The rotor of a router spindle must come off its steel shaft without heat when the front bearings are changed, so a sleeve between them carries 9.5 N m at up to 18,000 rpm and is released by pumped oil. From the shaft shoulder where it stops, the shaft measures 46.05 mm for 18 mm, 45.55 mm up to 169 mm and less beyond; the rotor stack, of 52 mm bore, is shrunk on from the front and must sit at 21 to 131 mm, with 10 mm copper end rings of 56 mm bore on both sides and a separate 10 mm balance ring on the front end. Balance must also be corrected behind the rotor with M4 set screws, the whole has to pass through a 75 mm bore, a bearing begins at 177 mm, and production is 400 a year.

Oil can only push the sleeve off if it acts on unequal areas. I therefore give it two 18 mm lands, 46 mm in front and 45.5 mm behind, with a 46.6 mm chamber between them. The difference is 36 mm², and it drives the sleeve rearward. Two M5 ports lead into the chamber.

Each land grips by 0.05 mm, which I estimate at 20 MPa. That holds 20 × 2 × 2,600 mm² × 0.1 × 23 mm = 240 N m, far above 9.5 N m.

The sleeve is turned from tempered 42CrMo4 tube, and lands and rotor seat are ground in one chucking so that they run true to each other. The seat is 52.05 mm, again for 0.05 mm of grip. A 55 mm collar stops the stack at 131 mm and still fits inside the end ring.

Behind it stands a flange of 72 mm, which passes the 75 mm bore. Its 16 mm of length has room for the oil ports and for six M4 trim holes in the rear face.

The part in build123d (millimetres):

```python
"""Rotor sleeve."""

from collections import namedtuple
from math import cos, radians, sin, tan
from build123d import *

def polar(r, *angles):
    return [(r * cos(radians(a)), r * sin(radians(a))) for a in angles]


Thread = namedtuple("Thread", "d pitch core depth")
M4 = Thread(4, 0.7, 3.3, 10)
M5 = Thread(5, 0.8, 4.2, 10)
DRILL_POINT = 140
CENTRE = [(0, 0)]
STATOR_Z = 138
STACK = 110
ROTOR_BORE = 52
HUB_Z, HUB_LENGTH, HUB_LANDS, LAND, HUB_GRIP, OIL_ROOM, OIL_Z = 117, 169, (46, 45.5), 18, 0.05, 46.6, 264
TRIM_D = 72
TRIM_FLANGE_Z = 259
TRIM_FLANGE = 16
TRIM_HOLES = polar(31, *range(30, 360, 60))
PLUG = M5._replace(depth=6.5)
OIL_PORTS = [((k * TRIM_D / 2, 0, OIL_Z - HUB_Z), (-k, 0, 0), PLUG.core, 14, PLUG) for k in (-1, 1)]
CUT = Mode.SUBTRACT


def boss(d, z0, z1, at=CENTRE, mode=Mode.ADD):
    with Locations(*[(x, y, (z0 + z1) / 2) for x, y in at]):
        Cylinder(d / 2, abs(z1 - z0), mode=mode)


def bore(d, z0, z1, at=CENTRE):
    boss(d, z0, z1, at, CUT)


def turned(*outline, mode=Mode.ADD):
    """Revolves an outline of (diameter, z) corners."""
    with BuildSketch(Plane.XZ) as section:
        Polygon(*[(d / 2, z) for d, z in outline], align=None)
    return revolve(section.sketch, Axis.Z, mode=mode)


def rims(*rings):
    """The circular edges at (diameter, z)."""
    return [e for e in edges().filter_by(GeomType.CIRCLE) for d, z in rings
            if abs(2 * e.radius - d) < 0.25 and (e.arc_center - Vector(0, 0, z)).length < 0.15]


def drilled(mouths, way, d, depth, thread=None):
    """Holes that end in a drill's point, with a thread at the mouth if one is given."""
    mouth = [(d, thread.depth), (thread.d, thread.depth), (thread.d, 0)] if thread else [(d, 0)]
    tool = turned((0, 0), (0, depth + d / 2 / tan(radians(DRILL_POINT / 2))), (d, depth), *mouth, mode=Mode.PRIVATE)
    add([Plane(origin=p, z_dir=way) * tool for p in mouths], mode=CUT)


def cross_drilled(*holes):
    for mouth, *sizes in holes:
        drilled([mouth], *sizes)


def tapped(thread, z, way, at):
    drilled([(x, y, z) for x, y in at], (0, 0, way), thread.core, thread.depth + 2 * thread.pitch, thread)


flange = TRIM_FLANGE_Z - HUB_Z
with BuildPart() as sleeve:
    boss(ROTOR_BORE + HUB_GRIP, 0, HUB_LENGTH)
    boss(ROTOR_BORE + 3, STATOR_Z + STACK - HUB_Z, HUB_LENGTH)
    boss(TRIM_D, flange, flange + TRIM_FLANGE)
    bore(HUB_LANDS[1], 0, HUB_LENGTH)
    bore(HUB_LANDS[0], 0, LAND)
    bore(OIL_ROOM, LAND, HUB_LENGTH - LAND)
    chamfer(rims((ROTOR_BORE, 0)), 0.5)
    cross_drilled(*OIL_PORTS)
    tapped(M4, flange + TRIM_FLANGE, -1, TRIM_HOLES)

result = sleeve.part
```
